Pressing the chest of a toy robot starts a recording. Design the piece that the finger pushes. y runs backwards; z is height above the floor; mm.

- Opening in the chest, centre z 43.2: a 20.9 circle at the surface with a 9.9 lobe centred 8.3 above, filleted together, opening backwards by 0.75° a side. The surface lies at y −32.2 there; the opening's rear rim is at y −25.5.
- Switch behind: plunger tip at y −24, closes after 0.5 of its 1.0 stroke. The tip must be free at rest.
- Return spring: 5.2 outside, 0.4 wire, 12 long free, 0.4 N/mm, standing on the switch at y −22.5. It needs about 1.8 N at rest.
- A fixed stop at y −23.2 must take a push of 50 N before the switch bottoms. It is the floor of a round well, 24.4 across and centred at z 43.2; a slot 14.7 wide runs through floor and wall from top to bottom.
- It must not come out forwards, and a finger should find it by touch.
- 100,000 a year.

The piece has to stay in, guide a spring and stop on the shell before the switch runs out of travel. ABS, injection moulded along y, does this in one hollow cap.

A flange 1.2 mm thick stands about 1.2 mm out all round. It rests behind the rim at y −25.5 and keeps the button in. Its back lies at −24.3, so it lands on the stop after 1.1 mm.

A cross-shaped stem also ends at −24.3, 0.3 mm short of the plunger. The switch closes at 0.8 mm, and at the stop it has used 0.8 of its 1.0 mm. A hard push then goes through the flange.

The stem, 3.8 mm across at its end, guides the spring inside its 4.4 mm bore. Wider ribs seat it at y −30, so it is 7.5 mm long at rest and gives 4.5 × 0.4 = 1.8 N.

The front is a dome of 43 mm radius. It stands 1.8 mm proud at the middle, where a finger finds it, and still 0.7 mm when pressed; its upper and lower edges then dip about 0.5 mm under the surface.

The part in build123d (millimetres):

```python
"""Record button."""

import math
from build123d import *

THIN = 1.6  # wall of the domed front
RIB = 1.2
LEAN = 0.75
BUTTON_Z, BUTTON_R, LOBE_R, LOBE_UP, LOBE_BLEND = 43.2, 10.2, 4.7, 8.3, 4
BUTTON_DOME, BUTTON_CENTRE = 43, (8.3, 35.2)  # radius, and y and z of the dome's centre
COLLAR_Y = -25.5
BUTTON_IDLE = 0.3
SPRING_Y = -30
SPRING_D = 5.2
TACT_H = 5
MAIN_Y = -19  # front of the circuit board that carries the switch


def mirrored(point):
    return Vector(-point.X, point.Y, point.Z)


def pad(x, z, wide, high, y0, y1, r=0.0, draft=LEAN):
    """A rib, pad or pocket of that size at y0, which widens towards y1."""
    wires = []
    for y, grow in ((y0, 0), (y1, abs(y1 - y0) * math.tan(math.radians(draft)))):
        with BuildSketch(Plane.XZ.offset(-y)) as section, Locations((x, z)):
            RectangleRounded(wide + 2 * grow, high + 2 * grow, r + grow) if r else Rectangle(wide + 2 * grow, high + 2 * grow)
        wires.append(section.sketch.face().outer_wire())
    return Solid.make_loft(wires, ruled=True) if draft else Solid.extrude(Face(wires[0]), (0, y1 - y0, 0))


def drop_outline(grow, y):
    """The button's outline, grown by grow: a circle with a lobe on top, and a fillet to each side of it."""
    far, near = BUTTON_R + LOBE_BLEND, LOBE_R + LOBE_BLEND
    up = (far ** 2 - near ** 2 + LOBE_UP ** 2) / (2 * LOBE_UP)
    centre, lobe, hollow = Vector(0, y, BUTTON_Z), Vector(0, y, BUTTON_Z + LOBE_UP), Vector(math.sqrt(far ** 2 - up ** 2), y, BUTTON_Z + up)
    a, b, c = (hollow + (p - hollow).normalized() * (LOBE_BLEND - grow) for p in (centre, (centre + lobe) / 2, lobe))
    arcs = [(mirrored(a), centre - Vector(0, 0, BUTTON_R + grow), a), (a, b, c), (c, lobe + Vector(0, 0, LOBE_R + grow), mirrored(c)), map(mirrored, (c, b, a))]
    return Wire([Edge.make_three_point_arc(*arc) for arc in arcs])


def drop(grow, y0, y1, draft=LEAN):
    """That outline from y0, widening towards y1."""
    if not draft:
        return Solid.extrude(Face(drop_outline(grow, y0)), (0, y1 - y0, 0))
    return Solid.make_loft([drop_outline(grow, y0), drop_outline(grow + abs(y1 - y0) * math.tan(math.radians(draft)), y1)], ruled=True)


def button_dome(inset):
    return Solid.make_sphere(BUTTON_DOME - inset, Plane((0, *BUTTON_CENTRE), x_dir=(0, 1, 0), z_dir=(0, 0, 1)))


with BuildPart() as button:
    add(drop(0, -36, COLLAR_Y) & button_dome(0))
    fillet(button.faces().filter_by(GeomType.SPHERE)[0].edges(), 0.6)
    add(drop(1.3, COLLAR_Y, COLLAR_Y + RIB, 0))  # flange
    cross = lambda wide, rib, y: [pad(0, BUTTON_Z, *size, y, -40) for size in ((wide, rib), (rib, wide))]
    stem = cross(SPRING_D - 1.4, 1, MAIN_Y - TACT_H - BUTTON_IDLE)  # guides the spring and presses the switch
    seat = cross(SPRING_D + 1.3, RIB, SPRING_Y)
    add((drop(-RIB - 0.1, -36, COLLAR_Y + 2) & button_dome(THIN)).cut(*stem, *seat), mode=Mode.SUBTRACT)

result = button.part
```
